A toy robot's trunk holds a small gearbox split on the plane of its shafts. This is the rear half. Datum: neck and shoulder axes cross; x across, y up, z rearward from the split.

- Front half: closes at z 0 with two 2.6 × 10 screws; has spigots Ø4.8, 1.4 long, at (−18.4, −6) and (18.4, −42)
- Journals Ø7, all at z 0: along x at y 0 and y −24, and upward along y at x 0; their gears' thrust faces lie up to 13.75 from the datum
- Crown wheel: Ø38.7, centred at y −24, back face at x −7.6 with a spur gear Ø25.4 on it to x −13.2, pushed toward −x with about 5 N
- Input pinion: journal Ø12 along z at (0, −24), teeth Ø11.6, collar Ø16 from z 22.8 to 25.3; enters from behind
- Trunk: bosses end at z 15, at x ±18.4, y −6 and −42, two taking long 2.6 screws; bore Ø20.1 from z 23 to 25.5 at (0, −24); slot 2.7 wide at (18.4, −6)
- Greased, indoors; 60,000 a year

What matters here is that the gears' axes keep their places to each other. This half is therefore a stiff box, injection moulded in ABS with side walls of about 1.5 mm, and its rim carries the half-round bearings, 7.2 mm across with flared mouths. The side walls are also the thrust faces, with 0.05 mm of play on the side toward which the bevel gears push.

The crown wheel would tilt away from the pinion at its rim, far from its journals. A rib stands within 0.1 mm behind the rim, right at the mesh, and limits that.

The pinion runs in a 12.2 mm hole, wide enough for its teeth to pass. Around it a 20 mm ring centres the frame in the trunk, so pinion and frame share one centre. A 2.6 mm dowel in the slot sets the angle. Ears outside the box carry the screws: two pilot holes shut the gearbox, and two clear holes let long screws hold it in the trunk.

The part in FreeCAD (millimetres):

```python
"""Gear frame back."""

import FreeCAD as App
import Part
from FreeCAD import Vector
from math import radians, tan

WALL = 2
SKIN = 1.5  # floor under the pilot holes and, less 0.1, the ring's wall
RIB = 1.2
DRAFT = 1  # boss round the pinion's hole, degrees
CORE_DRAFT = 0.6  # box, ears, rib and holes, degrees; the cups for the spigots have 5
GEAR_PLAY = 0.2  # on the journal of a gear
END_PLAY = 0.2
PILOT_D = 2.1
CLEAR_D = 3
INPUT_DROP = 24
DOCK_FLOOR = 27.5
THRUST_PLAY = 0.05
CROWN_BACK = 7.6
JOURNAL_D = 7
INPUT_D = 12
FRAME_X, FRAME_BOTTOM, FRAME_DEPTH, FRAME_WALL = 15.3, -46.5, 22.6, 1.6
FRAME_SCREWS, FRAME_FOOT = [(x, y) for x in (18.4, -18.4) for y in (-6, -42)], 15
FRAME_EAR, FRAME_SPIGOT = 7, 4.8
FRAME_RING, FRAME_DOWEL = 20, 2.6  # a ring round the input pinion centres the frame in the torso, and a dowel in a slot clocks it
Z = Vector(0, 0, 1)


def lean(height, angle=CORE_DRAFT):
    """How far a drafted face leans over that height."""
    return abs(height) * tan(radians(angle))


def turned(*points):
    """A solid of revolution about Z; the points of its outline are radius and height."""
    outline = [Vector(r, 0, z) for r, z in points]
    return Part.Face(Part.makePolygon(outline + outline[:1])).revolve(Vector(0, 0, 0), Z, 360)


def rounded_box(width, height, radius, at=(0, 0), z=0):
    x, y = at
    a, b = width / 2, height / 2
    c, d = a - radius, b - radius
    return Part.Wire([
        Part.makeLine(Vector(x - c, y - b, z), Vector(x + c, y - b, z)),
        Part.makeCircle(radius, Vector(x + c, y - d, z), Z, 270, 360),
        Part.makeLine(Vector(x + a, y - d, z), Vector(x + a, y + d, z)),
        Part.makeCircle(radius, Vector(x + c, y + d, z), Z, 0, 90),
        Part.makeLine(Vector(x + c, y + b, z), Vector(x - c, y + b, z)),
        Part.makeCircle(radius, Vector(x - c, y + d, z), Z, 90, 180),
        Part.makeLine(Vector(x - a, y + d, z), Vector(x - a, y - d, z)),
        Part.makeCircle(radius, Vector(x - c, y - d, z), Z, 180, 270),
    ])


def drafted(width, height, radius, at, depth):
    """A rounded box of that size at height 0, tapering toward height depth."""
    inset = lean(depth)
    wide = rounded_box(width, height, radius, at)
    narrow = rounded_box(width - 2 * inset, height - 2 * inset, radius - inset, at, depth)
    return Part.makeLoft([wide, narrow], True, True)


def pin(diameter, tip, root, angle=CORE_DRAFT):
    """A boss or core pin on Z: that diameter at height tip, growing by its draft toward height root."""
    small, large = diameter / 2, diameter / 2 + lean(root - tip, angle)
    radii = (small, large) if tip < root else (large, small)
    return Part.makeCone(*radii, abs(root - tip), Vector(0, 0, min(tip, root)))


def rib(length, tip, root, thickness=RIB):
    """A rib along X, of that length and thickness at height tip."""
    sections = []
    for z, grow in ((tip, 0), (root, lean(root - tip))):
        x, y = length / 2 + grow, thickness / 2 + grow
        sections.append(Part.makePolygon([Vector(-x, -y, z), Vector(x, -y, z), Vector(x, y, z), Vector(-x, y, z), Vector(-x, -y, z)]))
    return Part.makeLoft(sections, True, True)


def pilot(mouth, floor):
    """The hole in which a tapping screw forms its thread."""
    way, r = 1 if floor > mouth else -1, PILOT_D / 2
    return turned((0, mouth), (r + 0.35, mouth), (r + 0.05, mouth + way * 0.4), (r + 0.05 - lean(floor - mouth), floor), (0, floor))


INPUT_AT = Vector(0, -INPUT_DROP, 0)


def frame_box(depth, height):
    """The frame's outline, set in by depth, drafted up to that height."""
    return drafted(2 * (FRAME_X - depth), FRAME_X - FRAME_BOTTOM - 2 * depth, 3 - depth, (0, (FRAME_X + FRAME_BOTTOM) / 2), height)


def bearing(start, way, across, length):
    """A round seat with its lead-in, from start along way."""
    r = (JOURNAL_D + GEAR_PLAY) / 2
    corners = [(r + 0.35, 0), (r - 0.45, 1.4), (0.45 - r, 1.4), (-r - 0.35, 0), (r + 0.35, 0)]
    lead_in = Part.Face(Part.makePolygon([start + across * u + Z * v for u, v in corners]))
    return Part.makeCylinder(r, length, start, way).fuse(lead_in.extrude(way * length))


def frame_bores(reach=FRAME_X + 1):
    """Half-round bearings of the cross shaft, the crown wheel and the neck, each with a lead-in at the rim."""
    x, y = Vector(1, 0, 0), Vector(0, 1, 0)
    bores = [bearing(Vector(-reach, height, 0), x, y, 2 * reach) for height in (0, -INPUT_DROP)]
    bores.append(bearing(Vector(0, JOURNAL_D, 0), y, x, reach - JOURNAL_D))
    return bores


def frame_half(ear):
    half = frame_box(0, FRAME_DEPTH)
    half = half.makeFillet(2, [e for e in half.Edges if e.BoundBox.ZMin > FRAME_DEPTH - 0.1])
    for height in sorted({y for _, y in FRAME_SCREWS}):
        half = half.fuse(drafted(2 * FRAME_SCREWS[0][0] + FRAME_EAR, FRAME_EAR, 3, (0, height), ear))
    half = half.removeSplitter().cut(frame_box(FRAME_WALL - 0.15, FRAME_DEPTH - FRAME_WALL))
    for bore in frame_bores():
        half = half.cut(bore)
    return half.removeSplitter()


def make_frame_back():
    """Two screws shut the frame into a gearbox of its own, and two more hold it in the torso."""
    r, floor, end = FRAME_RING / 2, FRAME_DEPTH - FRAME_WALL, DOCK_FLOOR - WALL - END_PLAY
    pad = FRAME_X - 1 - CROWN_BACK - 2 * THRUST_PLAY
    back = frame_half(FRAME_FOOT)
    for x, y in FRAME_SCREWS[1:3]:
        back = back.cut(pin(CLEAR_D - 0.1, 0, FRAME_FOOT).translated(Vector(x, y, 0)))
        back = back.cut(pin(FRAME_SPIGOT - 0.2, 1.7, 0, 5).translated(Vector(x, y, 0)))
    for x, y in FRAME_SCREWS[::3]:
        back = back.cut(pilot(0, FRAME_FOOT - SKIN).translated(Vector(x, y, 0)))

    x, y = FRAME_SCREWS[0]
    back = back.fuse(Part.makeCylinder(FRAME_DOWEL / 2, 2, Vector(x, y, FRAME_FOOT)))
    back = back.fuse(Part.makeCone(FRAME_DOWEL / 2, FRAME_DOWEL / 2 - 0.5, 0.8, Vector(x, y, FRAME_FOOT + 2)))

    # backs the crown wheel's rim right behind the mesh
    back = back.fuse(rib(pad, FRAME_FOOT - 1, floor + 0.5, FRAME_WALL).translated(Vector(1 + pad / 2 - FRAME_X, -INPUT_DROP, 0)))

    ring = turned((r - SKIN + 0.1, FRAME_DEPTH), (r, FRAME_DEPTH), (r - 0.02, end - 0.4), (r - 0.4, end), (r - SKIN + 0.2, end))
    back = back.fuse(ring.translated(INPUT_AT))
    back = back.fuse(pin(INPUT_D + 2 * RIB, floor - 0.8, floor, DRAFT).translated(INPUT_AT)).removeSplitter()
    back = back.cut(pin(INPUT_D + GEAR_PLAY, floor - 0.8, FRAME_DEPTH).translated(INPUT_AT))
    return back.removeSplitter()


result = make_frame_back()
Part.show(result)
```
